A parallel linkage moves an arm's elbow from a drum at the shoulder. It needs a connecting rod with 470 mm between its two ball centres.

At each end goes a bought rod end with a male M6 shank. The shank's thread runs from 13 to 36 mm from the ball's centre, and a 3 mm lock nut sits on it. The length must be adjustable by a few turns when the arm is set up.

The rod pushes and pulls, up to 1,050 N either way. The side of the drum passes 6.5 mm from the rod's centre line, so nothing may stick out further there. It moves with the arm, so weight counts. Indoors; 24 needed per year.

A long thin rod in compression fails by buckling, so that sets the section.

The drum allows less than 6.5 mm from the centre line. A 10 mm rod leaves 1.5 mm clear. As a tube with a 5 mm bore it has a second moment of 460 mm⁴, and over 470 mm it buckles at π² x 69,000 x 460 / 470² = 1,420 N. That is 1.35 times the worst push. In plain tension or compression it sees only 21 MPa at the threads, so 6061-T6 is strong enough.

The 5 mm bore is also the tapping size for M6. Each end is simply tapped 17 mm deep in the tube as drawn, with no inserts.

Cut to 426 mm, the rod ends 22 mm from each ball's centre. That leaves 14 mm of thread engaged, room for the lock nut, and a few turns of adjustment. It weighs about 68 g.

The model, in build123d:

```python
"""Elbow rod."""

from math import radians, tan
from build123d import *

UPPER_L = 470
ROD_D = 10
ROD_BORE = 5
ROD_GAP = 22
Z = Vector(0, 0, 1)
UP, DOWN = (Align.CENTER, Align.CENTER, Align.MIN), (Align.CENTER, Align.CENTER, Align.MAX)


def on(point, way=Z, x=None):
    """A place at point with its z along way."""
    return Location(Plane(Vector(point), x_dir=x, z_dir=way))


def hole(spots, d, depth, point=False):
    """Holes that go in against each spot's z; point: they end in the drill's cone."""
    with Locations(*spots):
        Cylinder(d / 2, depth, align=DOWN, mode=Mode.SUBTRACT)
        if point:
            with Locations((0, 0, -depth)):
                Cone(0, d / 2, d / 2 / tan(radians(59)), align=DOWN, mode=Mode.SUBTRACT)


ROD_L = UPPER_L - 2 * ROD_GAP

with BuildPart() as part:
    Cylinder(ROD_D / 2, ROD_L, align=UP)
    hole([on((0, 0, ROD_L))], ROD_BORE, ROD_L)
    hole([on((0, 0, ROD_L)), on((0, 0, 0), -Z)], 6, 17)

result = part.part
```
